- Feeds one row of gas jets in an atmospheric burner with eight parallel rows, 50 mm apart.
- Datum: the middle of the row. The gas header's flat face lies 200 mm to one side, with a 16 mm feed hole on the row's axis. At 200 mm to the other side a flat bar closes the end.
- Twelve jets stand upright in the row. Each has an M8 x 1 male thread 6 mm long under an 11 mm hexagon, and burns 2.2 kW.
- Air must rise between the rows.
- Natural gas at about 9 mbar; joints tight.
- Flames stand above it; the surface gets hot.
- 2,400 a year.

The jets need a flat seat and enough wall for a thread, which square tube gives without bosses. The runner is S235 tube of 25 x 25 x 3 mm, sawn to 400 mm so that its ends meet header and end bar. The 3 mm wall holds three turns of the M8 x 1 thread.

Twelve holes in the top face are drilled and tapped at a pitch of 32 mm. That leaves 21 mm between the jets' hexagons for a spanner, and puts the last holes 24 mm from the ends, clear of the welds.

The 19 mm bore covers the 16 mm feed hole. Twelve jets take 26.4 kW, about 2.6 m³/h of gas, which moves at 2 m/s in the bore, so the jets get nearly equal pressure. At 25 mm wide the tube leaves 25 mm for air between the rows.

At 2,400 a year a drill jig pays. Heat-resistant black paint follows welding.

CAD program (FreeCAD, mm):

```python
"""Burner runner."""

import FreeCAD as App
import Part
from FreeCAD import Vector

RUNNER = 25
RUNNER_L = 400
TUBE_WALL = 3
JETS_Y = [32 * i - 176 for i in range(12)]
JET_THREAD = (8, 1)


def box_tube(size, length):
    outer = Part.makeBox(length, size, size, Vector(-length / 2, -size / 2, -size / 2))
    long_edges = [e for e in outer.Edges if abs(e.tangentAt(e.FirstParameter).x) > 0.99]
    outer = outer.makeFillet(TUBE_WALL, long_edges)
    bore = size - 2 * TUBE_WALL
    inner = Part.makeBox(length + 2, bore, bore, Vector(-length / 2 - 1, -bore / 2, -bore / 2))
    return outer.cut(inner)


jets = [
    Part.makeCylinder(JET_THREAD[0] / 2, RUNNER / 2, Vector(x, 0, 0))
    for x in JETS_Y
]
result = box_tube(RUNNER, RUNNER_L).cut(jets)
Part.show(result)
```
